The floor of a countertop machine: everything stands on it, and four feet carry it. Full, with a box on top, that is 560 N, or 140 N a foot. 2,000 a year; damp counter.

Coordinates in mm from the machine's middle, x right, y rear:

- Feet, M8 studs: (±168.5, −176), (±168.5, 238)
- Side frames, M4 from below: (±126, 45), (±126, 125), (±126, 205)
- Base cover, 4.2 screws from below: (±125, −170), (±170, −50), (±182, 190)
- Skid rails underneath, M4 from above: (±145, −110), (±145, 175)
- Earth stud M4: (100, 215)

It lies inside the cover's wall: x ±194, y −216 to 260, front bowed R687, corners R45 front and R23 rear. Carriers' fingers need room on each side at y 90, from x 168 outward, 72 wide there and 104 at x 200. Cooling air enters between x ±90, y 100 to 200.

The frames stand well behind the front feet, so bending decides the thickness. Two front feet push up with 280 N, 221 mm ahead of the first frame screws: 62 N m. Between the finger notches, less two screw holes, 363 mm of plate is left there. At 3 mm thick it would bear about 114 MPa, under half of what S235 yields at, before the rails help.

That is strong enough, but too soft. Over those 221 mm a 3 mm plate alone, 386 wide, lets the front sink 280 x 221³ / (3 x 210,000 x 868) = 5.5 mm, and still about 3.7 mm with the two 12 x 6 rails bending along. So the plate is 5 mm thick: 280 x 221³ / (3 x 210,000 x 4,021) = 1.2 mm, even without the rails, and about 41 MPa. The 2 mm more weigh 2.6 kg; with half of that on the front feet as well, the front still sinks less than 1.3 mm.

The 2 mm are added on the underside, so cover and frames stay where they are. Feet and rails sit 2 mm lower, and the machine stands 2 mm taller. The M4 screws of frames and rails are 10 long. The cover's screws, 16 long, still bite 11 mm, and the feet's 13 mm studs still reach through their nuts.

The part is flat. A laser cuts the outline and every hole in one go, and powder coat keeps off the damp, with the earth point masked for contact.

The outline keeps 1 mm inside the cover's wall. Two notches follow the finger room exactly. Feet get 9 mm holes and all other screws 4.5 mm, which leaves play to line up frames and cover.

Air enters through nine slots of 8 x 90 mm, about 64 cm² in all. They lie behind the section that bends most.

CAD program (build123d, mm):

```python
"""Base plate."""

from math import acos, atan2, cos, degrees, radians, sin, sqrt, tan
from build123d import *

X, Y, Z = Vector(1, 0, 0), Vector(0, 1, 0), Vector(0, 0, 1)
SIDES = (1, -1)


def polar(centre, radius, angle):
    return centre[0] + radius * cos(radians(angle)), centre[1] + radius * sin(radians(angle))


def both(*points):
    """Each point, and its twin across the middle plane."""
    return [(side * p[0], *p[1:]) for p in points for side in SIDES]


def grid(across, along, centre=(0, 0)):
    return [(centre[0] + u * across / 2, centre[1] + v * along / 2) for u in SIDES for v in SIDES]


BASE_PLAN = (197, -219, 263, 48, 26, 690)
WALL = 3
THIN_WALL = 2.5
SHEET = 2
DRAFT = 2
FEET = both((168.5, -176), (168.5, 238))
PLATE_T = 5  # for stiffness: at 3 the front sinks 5.5
PLATE_TOP = 15  # cover and frames stand on it
PLATE_LOW = PLATE_TOP - PLATE_T  # feet and rails bear on it
PLINTH_TOP = 45.5
GRIP_Y = 90
RAIL_X = 145
DECK_Z = 308
DECK_TOP = DECK_Z + SHEET
PANEL_Y, PANEL_T = 243, 1.2
CHUTE_LUGS = both((130, -169))
RIM_TOP = 553
POSTS = both((166, -190), (166, 212))
SCREEN_Y = -224
SCREEN_Z = 484
BEZEL_GRID = (88, 54)
LEDGE_Y = -246
LEDGE_Z = 411
KEY_BOARD_Z = -8
BOARD_T = 1.6
KEY_BOSSES = both((105, 9), (75, -9), (45, 9), (15, -9))
FRAME_X = 138
FRAME_FRONT = 20
SHELF_TOP = 175
BOARD_PLATE_Y, BRACKET_Y = 158, -196
TROUGH_SHIFT = 8
CRADLE_T = 1.5
CRADLE_SPACERS = [(x, y) for y in (-24, 165) for x in (112, -112 - TROUGH_SHIFT)]
SPACER_H = 30
CRADLE_Z = DECK_TOP + SPACER_H
TRAY = (88, -176, -54)
RUNNER_X = TRAY[0] + SHEET
RUNNER_Y = -98
RUNNER_PITCH = 60
RUNNER_HOLE = 12
MODULE = 1.5
GEAR_W = 14
GEAR_X = 152
PINION, WHEEL, BIG_WHEEL = 40, 48, 60
FEED_Z, FEED_SPACING = 398, 105
FEED_1 = (25, FEED_Z)
FEED_2 = (FEED_1[0] + FEED_SPACING, FEED_Z)
FEED_IDLER = polar(FEED_1, MODULE * WHEEL, -degrees(acos(FEED_SPACING / 2 / (MODULE * WHEEL))))
FEED_MOTOR = polar(FEED_IDLER, MODULE * (WHEEL + PINION) / 2, -80)
BEATER_1 = (-70, 370)
BEATER_2 = polar(BEATER_1, MODULE * (BIG_WHEEL + PINION) / 2, 131.4)
BEATER_IDLER = polar(BEATER_1, MODULE * (BIG_WHEEL + WHEEL) / 2, -60)
BEATER_MOTOR = polar(BEATER_IDLER, MODULE * (WHEEL + PINION) / 2, -50)
ROTORS, IDLERS, MOTORS = (FEED_1, FEED_2, BEATER_1, BEATER_2), (FEED_IDLER, BEATER_IDLER), (FEED_MOTOR, BEATER_MOTOR)
DRIVE_T = 4
DRIVE_FACE = FRAME_X + DRIVE_T
HOUSING_X = 123
HOUSING_L = 24
HOUSING_PCD = 42
RETAINER_T = 1
HOUSING_END = HOUSING_X + HOUSING_L
MOTOR_PCD = 70
SECTOR_TEETH = 56
PIVOT_X = MODULE * SECTOR_TEETH / 2
PIVOT_Z = 268
CARRIER_Z = 201
CELL_HOLES = (12, 118)
CELL_PITCH = 15
CAM_AT = polar((-PIVOT_X, PIVOT_Z), 48, 210)
SENSOR_ANGLES = (100, 232)
OVERLOAD_DOWN, OVERLOAD_UP, OVERLOAD_GAP = (0, 26), (28, 26), 0.5
BOARD_FACE = BOARD_PLATE_Y + SHEET
CONTROLLER_AT = (-55, 232)
CONTROLLER_HOLES = (120, 94)
STANDOFF_H = 10
DRIVERS_AT = [(-88, 112), (-22, 112)]
DRIVER_HOLES = (47, 64)
SUPPLY_AT = (68, 124)
FILTER_AT = (104, 258)
BLOCK_AT = (68, 258)
RELAY_AT = (36, 262)
SCREEN = Plane((0, SCREEN_Y, SCREEN_Z), X, -Y).rotated((-DRAFT, 0, 0))
LEDGE = Plane((0, LEDGE_Y, LEDGE_Z), X, (0, -1, 1))
HOUSING_HOLES = [polar((0, 0), HOUSING_PCD / 2, a) for a in (90, 210, 330)]
BEZEL_BOSSES = grid(*BEZEL_GRID)
SCREWS = {
    "Rail screw": ("ISO7045 M4x10", Z, [(x, y, PLATE_TOP) for x, y in both((RAIL_X, -110), (RAIL_X, 175))]),
    "Base screw": ("TAPPING 4.2x16", -Z, [(x, y, PLATE_LOW) for x, y in both((125, -170), (170, -50), (182, 190))]),
    "Frame screw": ("ISO7045 M4x10", -Z, [(x, y, PLATE_LOW) for x, y in both((126, 45), (126, 125), (126, 205))]),
    "Right shelf screw": ("ISO7045 M4x8", X, [(FRAME_X, y, 159) for y in (45, 135)]),
    "Left shelf screw": ("ISO7045 M4x8", -X, [(-FRAME_X, y, 159) for y in (45, 135)]),
    "Plate screw": ("ISO7045 M4x8", Y, [(x, BOARD_FACE, 160) for x in (-100, -45, 8)]),
    "Hanger screw": ("ISO7045 M4x8", Z, [(x, 171, DECK_TOP) for x in (-80, 80)]),
    "Drive plate screw": ("ISO7045 M4x10", X, [(DRIVE_FACE, y, z) for y, z in ((45, 199), (145, 199), (145, 245), (145, 290))]),
    "Angle screw": ("ISO7045 M4x10", X, [(DRIVE_FACE, y, 293) for y in (-106, -80)]),
    "Motor screw": ("ISO7045 M4x12 with locking patch", X, [(DRIVE_FACE, *polar(m, MOTOR_PCD / 2, a)) for m in MOTORS for a in (45, 135, 225, 315)]),
    "Idler screw": ("ISO7045 M4x12 with locking patch", -X, [(FRAME_X - 1, *at) for at in IDLERS]),
    "Housing screw": ("ISO7380 M4x10 with locking patch", X, [(HOUSING_END + RETAINER_T, y + u, z + v) for y, z in ROTORS for u, v in HOUSING_HOLES]),
    "Gear screw": ("ISO7045 M4x8 with locking patch", X, [(GEAR_X + GEAR_W + 1, *at) for at in ROTORS + MOTORS]),
    "Front screw": ("TAPPING 4.2x13", Y, [(x, FRAME_FRONT + SHEET, z) for x, z in both((148, 70), (148, 135))]),
    "Deck screw": ("ISO7045 M4x8", Z, [(x, y, DECK_TOP) for x, y in both((126, -93), (126, 148), (126, 222))]),
    "Chute screw": ("ISO7045 M4x12", Z, [(x, y, DECK_TOP) for x, y in CHUTE_LUGS]),
    "Runner screw": ("ISO7045 M4x8", Z, [(x, y, DECK_TOP) for x, y in grid(2 * (RUNNER_X + RUNNER_HOLE), RUNNER_PITCH, (0, RUNNER_Y))]),
    "Post screw": ("ISO7045 M4x12", -Z, [(x, y, DECK_Z) for x, y in POSTS]),
    "Spacer screw": ("ISO7045 M4x8", -Z, [(x, y, DECK_Z) for x, y in CRADLE_SPACERS]),
    "Cradle screw": ("ISO7045 M4x8 with sealing ring", Z, [(x, y, CRADLE_Z + CRADLE_T) for x, y in CRADLE_SPACERS]),
    "Bracket screw": ("ISO7045 M4x8", Z, [(x, -183, DECK_TOP + SHEET) for x in (-105, -40, 40, 105)]),
    "Spot screw": ("ISO7045 M3x6", -Z, [(x, 5, SHELF_TOP - 2 * SHEET) for x in (-22, 22)]),
    "Fascia screw": ("TAPPING 4.2x13", Y, [(x, BRACKET_Y + SHEET, z) for x, z in both((70, 472), (134, 511))]),
    "Display screw": ("TAPPING 2.2x6.5", -SCREEN.z_dir, [SCREEN.from_local_coords((u, v, -THIN_WALL - BOARD_T)) for u, v in BEZEL_BOSSES]),
    "Key board screw": ("TAPPING 2.9x9.5", -LEDGE.z_dir, [LEDGE.from_local_coords((u, v, KEY_BOARD_Z - BOARD_T)) for u, v in KEY_BOSSES]),
    "Rim screw": ("ISO7045 M4x20", Z, [(x, y, RIM_TOP) for x, y in POSTS]),
    "Panel screw": ("ISO7045 M4x12", Y, [(x, PANEL_Y + PANEL_T + 1, z) for x, z in both((146.5, 66), (146.5, 201))]),
    "Cell screw": ("ISO4762 M6x16", -Z, both((CELL_PITCH / 2, CELL_HOLES[1], SHELF_TOP - SHEET))),
    "Carrier screw": ("ISO4762 M6x16", Z, both((CELL_PITCH / 2, CELL_HOLES[0], CARRIER_Z + SHEET))),
    "Up stop screw": ("ISO4762 M4x40", Z, [(*OVERLOAD_UP, CARRIER_Z + SHEET + OVERLOAD_GAP)]),
    "Down stop screw": ("ISO4762 M4x12", -Z, [(*OVERLOAD_DOWN, SHELF_TOP + 2 - OVERLOAD_GAP - 12)]),
    "Motor bracket screw": ("ISO7045 M4x8", -Z, [(x, 14, SHELF_TOP - SHEET) for x in (-103, -70)]),
    "Shutter motor screw": ("ISO7045 M3x6 with locking patch", -Y, [(x, 0, z) for x, z in (polar(CAM_AT, 15.5, a) for a in (45, 135, 225, 315))]),
    "Sensor screw": ("ISO7045 M3x8", -Y, [(x, -3, z) for x, z in (polar(CAM_AT, 47, a) for a in SENSOR_ANGLES)]),
    "Board screw": ("ISO7045 M3x6", Y, [(x, BOARD_PLATE_Y + STANDOFF_H + BOARD_T, z) for x, z in grid(*CONTROLLER_HOLES, CONTROLLER_AT) + [p for at in DRIVERS_AT for p in grid(*DRIVER_HOLES, at)]]),
    "Unit screw": ("ISO7045 M4x8", Y, [(x, BOARD_FACE + 2, z + side * off) for (x, z), off in ((SUPPLY_AT, 70), (FILTER_AT, 30), (BLOCK_AT, 26), (RELAY_AT, 24)) for side in SIDES]),
}
BASE_EARTH = (100, 215)


def slope(angle):
    return tan(radians(angle))


def rod(d, at, way, length, draft=0):
    """A round peg or hole from a point; with draft it narrows along its way."""
    plane = Plane(origin=at, z_dir=way)
    return Solid.make_cone(d / 2, d / 2 - length * slope(draft), length, plane) if draft else Solid.make_cylinder(d / 2, length, plane)


def profile(points, plane=Plane.XY):
    """A face through points (u, v); a third number rounds that corner."""
    face = Face(Wire.make_polygon([p[:2] for p in points]))
    for u, v, r in (p for p in points if len(p) > 2 and p[2]):
        face = face.fillet_2d(r, [face.vertices().sort_by_distance((u, v, 0))[0]])
    return plane * face


def oblong(half, front, rear, r, z, inset=0, plane=Plane.XY):
    r = max(r - inset, 0.5) if r else 0
    return profile([(half - inset, front + inset, r), (half - inset, rear - inset, r), (inset - half, rear - inset, r), (inset - half, front + inset, r)], plane.offset(z))


def ruled(*faces):
    return Solid.make_loft([face.outer_wire() for face in faces], ruled=True)


def pad(size, r, start, end, draft=0, plane=Plane.XY):
    """A rounded rectangle, raised from start to end, narrowing by its draft."""
    return ruled(*(oblong(size[0] / 2, -size[1] / 2, size[1] / 2, r, z, abs(z - start) * slope(draft), plane) for z in (start, end)))


def plan(sizes, z, inset=0, setback=0):
    """A cover's outline at height z, drawn in all round by inset, and at the front by setback more."""
    half, front, rear, r_front, r_rear, bow = sizes
    half, front, rear, r_front, r_rear, bow = half - inset, front + inset + setback, rear - inset, r_front - inset, max(r_rear - inset, 1), bow - inset
    corner = (half - r_front, front + bow - sqrt((bow - r_front) ** 2 - (half - r_front) ** 2))
    turn, back = degrees(atan2(corner[1] - front - bow, corner[0])), (half - r_rear, rear - r_rear)
    right = [polar(corner, r_front, a) for a in (turn, turn / 2, 0)] + [polar(back, r_rear, a) for a in (0, 45, 90)]
    p, q = [(x, y, z) for x, y in right], [(-x, y, z) for x, y in right]
    arc, line = Edge.make_three_point_arc, Edge.make_line
    return Face(Wire([arc(q[0], (0, front, z), p[0]), arc(*p[:3]), line(p[2], p[3]), arc(*p[3:]), line(p[5], q[5]), arc(*q[:2:-1]), line(q[3], q[2]), arc(*q[2::-1])]))


def cut(*shapes):
    add(list(shapes), mode=Mode.SUBTRACT)


def screw_holes(d, *jobs, depth=14):
    """Holes on the axes of these screws: a tapped hole has the thread's diameter."""
    return [rod(d, Vector(at) + SCREWS[job][1], -SCREWS[job][1], depth) for job in jobs for at in SCREWS[job][2]]


def grip_room(side, grow, lean):
    """The room for the fingers behind a hand notch."""
    corners = lambda g: [(side * x, GRIP_Y + s * (half + g)) for x, half, s in ((200, 52, -1), (168 - g, 36, -1), (168 - g, 36, 1), (200, 52, 1))]
    return ruled(profile(corners(grow), Plane.XY.offset(PLATE_TOP)), profile(corners(grow + lean), Plane.XY.offset(PLINTH_TOP)))


with BuildPart() as plate:
    extrude(plan(BASE_PLAN, PLATE_LOW, WALL + 1), PLATE_T, dir=Z)
    cut(*(Pos(0, 0, -2 * PLATE_T) * grip_room(side, 0, 0) for side in SIDES))
    with Locations(*[(x, y, PLATE_TOP) for x, y in FEET]):
        Hole(4.5)
    cut(*screw_holes(4.5, "Rail screw", "Base screw", "Frame screw"), rod(4, (*BASE_EARTH, PLATE_LOW), Z, PLATE_T))
    cut(*(pad((8, 90), 3.9, 0, 20, plane=Plane((x, 150, 0))) for x in range(-80, 81, 20)))  # air inlet

result = plate.part
```
